On the moving carriage of a dispensing robot, a deck carries two metering pumps above four posts. This rail joins the two left posts and supports that side of the deck. The posts are 45 mm square, 172.5 mm apart between centres, and each has an M8 screw in its top whose head needs an undercut slot. A cross member of the same section butts against the rail's inner side at the rear post, held the same way. The deck is bolted down at 32.5 mm behind the front post's centre and again above the rear post. The rail's share of the load is about 50 N, with quick starts and stops. Nothing may project in front of the posts, where the robot's ram comes in. Twenty are made a year.

The rail is 45 mm square slotted profile in 6063-T6, the same width as the posts. It is sawn to 217.5 mm, which is the post spacing plus half a post at each end, so it ends flush and leaves the ram's space free.

Its slots do most of the work. The lower one takes the heads of the post screws, the inner one the head of the cross member's screw, and the upper one the nuts for the deck, which can sit anywhere along it.

The screws are tightened through 7 mm key holes, drilled from slot to slot at 22.5 and 195 mm from the front end, both upright and crosswise. The front crosswise hole has no screw behind it here.

The ends need no threads, because nothing is fixed to them. At 50 N over so short a span, bending is no concern. The piece is drilled in a jig and anodised.

The part in CadQuery (millimetres):

```python
"""Left portal rail, along z from its front end; x points to its inner side, and y down."""

import cadquery as cq

CELL = 45
HALF = CELL / 2
LIP, SLOT_DEEP, CORE_BORE, PROFILE_R = 4.5, 13.5, 6.8, 3
LIGHT_WALL = 2  # this rail is of the light series
SLOT = [(5.6, 0), (5, 0.6), (5, LIP), (10.5, LIP), (10.5, 9.5), (6.5, SLOT_DEEP)]
CORE, KEY_HOLE = 15, 7
POST_YS = (847.5, 1020)
PORTAL_Y = POST_YS[0] - HALF
PORTAL_RAIL_L = (POST_YS[1] - POST_YS[0] + CELL, 390)


def mirrored(half):
    return half + [(-a, b) for a, b in reversed(half)]


def at_mouths(half, length):
    """Prisms along z, one at the mouth of each of the four slots."""
    prism = cq.Workplane("XY", origin=(0, -HALF, 0)).polyline(mirrored(half)).close().extrude(length)
    return [prism.rotate((0, 0, 0), (0, 0, 1), angle) for angle in (0, 90, 180, 270)]


def profile(length):
    wall = LIGHT_WALL
    inside = CELL - 2 * wall
    (side, knee), (floor, _) = SLOT[-2:]
    body = cq.Workplane("XY").rect(CELL, CELL).extrude(length).edges("|Z").fillet(PROFILE_R)
    body = body.cut(cq.Workplane("XY").rect(inside, inside).extrude(length).edges("|Z").fillet(1))
    for web in at_mouths([(side + wall, 0), (side + wall, knee + 0.4 * wall), (floor + 0.4 * wall, SLOT_DEEP + wall)], length):
        body = body.union(web)
    body = body.union(cq.Workplane("XY").rect(CORE, CORE).extrude(length))
    for slot in at_mouths(SLOT, length):
        body = body.cut(slot)
    return body.cut(cq.Workplane("XY").circle(CORE_BORE / 2).extrude(length))


def strut(length, keys_x, keys_y):
    """A length of profile along z. keys: holes along x or y for the key of a core screw."""
    depth = CELL - SLOT_DEEP + 1
    holes_x = cq.Workplane("YZ", origin=(HALF, 0, 0)).pushPoints(keys_x).circle(KEY_HOLE / 2).extrude(-depth)
    holes_y = cq.Workplane("XZ", origin=(0, HALF, 0)).pushPoints(keys_y).circle(KEY_HOLE / 2).extrude(depth)
    return profile(length).cut(holes_x).cut(holes_y)


length = PORTAL_RAIL_L[0]

keys = [(0, y - PORTAL_Y) for y in POST_YS]

result = strut(length, keys_x=keys, keys_y=keys)
```
